A smooth, round white head for a toy robot, removable with one screw. Z is from the top of the neck, on its axis, and the torso's top is at −4.5.

- Neck: 31.1 mm across at the top, on which the helmet stands.
- Screw post: its face is 15.5 mm behind the axis. It takes a countersunk 2 × 7 mm screw at Z 6.5.
- Board: 24 mm wide and 28 tall, 4 to 5.6 mm ahead of the axis, loose upward in its guides. The helmet must hold it down.
- Eyes: two lamps on the board shine forward, 17 mm apart at Z 14.
- Crown: a window 10 mm square on the axis, glued in from inside with a flange 12.2 mm square.

The robot is to stand 180 mm tall, which allows the head to reach Z 37. A child may pull it with 20 N. The order is 30,000 a year.

The board sets the size. Its top corners lie 13.2 mm from the axis at Z 28, and the dome inside is 13.4 mm in radius there. Outside, the head is 36 mm across and 36.7 mm above the neck.

It is moulded in white ABS. The outside is widest at Z 14.5 and narrows both ways, so the mould parts on that line and the shell releases up and down. The bore widens slightly toward the rim to leave the core.

Three ribs stand on the neck and set the height, with the rim 2.5 mm clear of the torso. Two more end 0.3 mm above the board and keep it in its guides.

The eyes are holes about 7 mm across that flare outward by 3 degrees. Both point straight ahead, so one slide forms them. A second slide makes the countersunk seat at the nape. The crown's opening is 10.2 mm square, and the flat ceiling round it takes the window's flange.

The model, in build123d:

```python
"""Helmet. Here Z is from the torso's underside, so the neck's top is at 76.5; Y points rearward."""

from functools import cache
from math import radians, tan
from build123d import *

WALL = 1.5
PIN_DRAFT = 0.6
RUN = 0.2
CLEAR_D = 2.2
HEAD_D = 3.8
HEAD_R = 18
HEAD_RIM_R = 17.1
HEAD_RIM = 74.5
HEAD_WAIST = 91
HEAD_BROW = 96.5
HEAD_TOP = 113.2
EYE_X, EYE_Z, EYE_D, WINDOW, CEILING = 8.5, 90.5, 6.4, 10, 110
NECK_R = 15.6
NECK_TOP = 76.5
NAPE_Z = 83
NAPE_SEAT = 17.2
HELMET_RIBS = (45, 135, 270)
BOARD_H = 28
BOARD_T = 1.6
BOARD_Y = -4


def outline(points, r=0):
    with BuildSketch() as s:
        Polygon(*points, align=None)
        if r:
            fillet(s.vertices(), r)
    return s.sketch


def rect(x0, x1, y0, y1, r=0):
    return outline([(x0, y0), (x1, y0), (x1, y1), (x0, y1)], r)


def prism(sketch, z0, z1, taper=0, edge=0):
    """The sketch drawn from z0 to z1, narrowing by taper, with its far edge rounded."""
    way = 1 if z1 > z0 else -1
    with BuildPart() as p:
        extrude(Pos(0, 0, z0) * sketch, abs(z1 - z0), dir=(0, 0, way))
        if taper:
            draft([f for f in p.faces() if abs(f.normal_at().Z) < 0.5], Plane((0, 0, z0), z_dir=(0, 0, way)), taper)
        if edge:
            fillet(p.edges().group_by(Axis.Z)[-1 if way > 0 else 0], edge)
    return p.part


def pocket(sketch, z0, z1, taper=0, edge=0):
    add(prism(sketch, z0, z1, taper, edge), mode=Mode.SUBTRACT)


def turned(profile):
    """A body round Z through (diameter, z) from one end to the other."""
    with BuildPart() as p:
        with BuildSketch(Plane.XZ):
            Polygon((0, profile[0][1]), *((d / 2, z) for d, z in profile), (0, profile[-1][1]), align=None)
        revolve(axis=Axis.Z)
    return p.part


def helmet_body(inside):
    dome = HEAD_TOP - HEAD_BROW
    with BuildPart() as p:
        with BuildSketch(Plane.XZ):
            with BuildLine():
                if inside:
                    wall = Polyline((NECK_R + 0.3, HEAD_RIM), (NECK_R + 0.15, NECK_TOP), (NECK_R - 0.05, HEAD_BROW))
                    crown = TangentArc(wall @ 1, (8.2, CEILING), tangent=wall % 1)
                else:
                    wall = ThreePointArc((HEAD_RIM_R, HEAD_RIM), (HEAD_R, HEAD_WAIST), (HEAD_R - 0.1, HEAD_BROW))
                    crown = TangentArc(wall @ 1, (HEAD_R - dome + 0.5, HEAD_TOP), tangent=wall % 1)
                Polyline(crown @ 1, (0, (crown @ 1).Y), (0, HEAD_RIM), wall @ 0)
            make_face()
        revolve(axis=Axis.Z)
    return p.part


def eyes(reach=HEAD_R):
    funnel = turned([(EYE_D, 8), (EYE_D + 2 * (reach - 8) * tan(radians(3)), reach)])
    return [Pos(x, 0, EYE_Z) * Rot(90, 0, 0) * funnel for x in (EYE_X, -EYE_X)]


def crown_outline(grow):
    return rect(-WINDOW / 2 - grow, WINDOW / 2 + grow, -WINDOW / 2 - grow, WINDOW / 2 + grow, 0.6 + grow)


def nape(profile):
    """A body round the line of the helmet's screw, through (diameter, distance behind the head's axis)."""
    return Pos(0, 0, NAPE_Z) * Rot(-90, 0, 0) * turned(profile)


def nape_countersink(reach=HEAD_R):
    return nape([(CLEAR_D, NECK_R - 0.5), (CLEAR_D, NAPE_SEAT - 0.9), (HEAD_D + 0.2, NAPE_SEAT), (HEAD_D + 0.2 + (reach - NAPE_SEAT) / 20, reach)])


@cache
def make_helmet():
    """Slips over the neck, and comes off by one screw at the nape."""
    with BuildPart() as room:
        add(helmet_body(True))
        # Three ribs stand on the neck
        for angle in HELMET_RIBS:
            pocket(Rot(0, 0, angle) * rect(NECK_R - WALL, HEAD_R, -0.8, 0.8), CEILING - 4, NECK_TOP, PIN_DRAFT)
        # Two ribs keep the board down
        for x in (1, -1):
            pocket(rect(x * 8, x * HEAD_R, BOARD_Y - BOARD_T / 2 - 0.7, BOARD_Y - BOARD_T / 2 + 0.7), HEAD_TOP, NECK_TOP + BOARD_H + 0.3, PIN_DRAFT)
    with BuildPart() as p:
        add(helmet_body(False))
        add(room.part, mode=Mode.SUBTRACT)
        add(nape_countersink(), mode=Mode.SUBTRACT)
        pocket(crown_outline(RUN / 2), CEILING, HEAD_TOP + 1)
        add(eyes(), mode=Mode.SUBTRACT)
    return p.part


result = make_helmet()
```
